I need a housing for a bevel gear's shaft that goes into a gearbox wall as one unit, gear included. z runs outward along the shaft from the point where the gears' axes cross.

Wall: 104 mm bore from z = 83 to 112, with an O-ring lead-in over its last 3.5 mm; flat face at 112, cleared to 137 mm across; four M6 threads on a 119 mm circle at 45°. Shaft: two ball bearings 20 x 47 x 14, at z = 61 to 75 and 96 to 110, their inner rings pressed on, put in from the gear's side. A 28 x 40 x 7 lip seal ends at z = 120. The gear's back, 82 mm across, is at z = 55.

The shaft turns at 3,000 rpm, and a belt pulls on it with 750 N at z = 142. Oil inside, dry outside. 500 a year.

The gear runs true only if the seat in the wall and the bearings' bore share one axis, so both are turned in one set-up from C45 bar. Oil is finish enough.

The bore is 47.03 mm, an easy slide for the outer rings, as the inner ones are pressed. It ends at z = 110 on a shoulder, where 40 mm goes on for the lip seal. A circlip groove, 49.5 mm across, closes it at z = 61. The belt overhangs, so the outer bearing carries 750 x 74 / 35 = 1.6 kN, right inside the wall.

Outside, the seat is 103.94 mm, with a groove of 100 mm at the root that squeezes a 2.5 mm O-ring to 2. It lies at z = 99 to 102.4, past the lead-in. The nose is slimmer, 64 mm, and begins at 56.5, which is 1.5 mm clear of the gear. A flange of 134 x 8 mm takes the four M6 screws.

The model, in CadQuery:

```python
"""Big cartridge."""

import cadquery as cq

LEAD_IN = 0.5
SLIP = 0.06
EASY = 0.03
CLEAR = {6: 6.6}

CHEEK_OUT = 112
BIG_BORE = 104
BIG_SPOTS = 119  # the screws' circle

BEARINGS_AT = (61, 96)
LIP = (110, 120)
CIRCLIPS = {47: (49.5, 1.75, 1.85)}  # DIN 472: groove, thickness, groove's width
MOUTH, CARTRIDGE_GROOVE = 56.5, (99, 102.4)

NOSE, NOSE_END = 64, 88
FLANGE = 134


def disc(d, z0, z1):
    return cq.Workplane("XY", origin=(0, 0, z0)).circle(d / 2).extrude(z1 - z0)


# Outside, with a lead-in at each edge
body = (
    disc(NOSE, MOUTH, NOSE_END)
    .union(disc(BIG_BORE - SLIP, NOSE_END, CHEEK_OUT))
    .union(disc(FLANGE, CHEEK_OUT, LIP[1]))
)
body = body.edges(cq.selectors.RadiusNthSelector(1)).edges("<Z").chamfer(LEAD_IN)
body = body.edges(cq.selectors.RadiusNthSelector(-1)).chamfer(LEAD_IN)

# Bore and its lip
body = body.cut(disc(47 + EASY, MOUTH, LIP[0])).cut(disc(40, LIP[0], LIP[1]))
body = body.edges(cq.selectors.RadiusNthSelector(0)).chamfer(LEAD_IN)
body = body.faces("<Z").edges().chamfer(LEAD_IN)

# Screws
screws = (
    cq.Workplane("XY", origin=(0, 0, CHEEK_OUT))
    .polarArray(BIG_SPOTS / 2, 45, 360, 4)
    .circle(CLEAR[6] / 2)
    .extrude(LIP[1] - CHEEK_OUT)
)
body = body.cut(screws)

# Groove for the seal
root = BIG_BORE - 4
groove = (
    cq.Workplane("XY", origin=(0, 0, CARTRIDGE_GROOVE[0]))
    .circle(root / 2 + 10)
    .circle(root / 2)
    .extrude(CARTRIDGE_GROOVE[1] - CARTRIDGE_GROOVE[0])
)
body = body.cut(groove)

# Recess for the circlip in the bore
result = body.cut(disc(CIRCLIPS[47][0], BEARINGS_AT[0] - CIRCLIPS[47][2], BEARINGS_AT[0]))
```
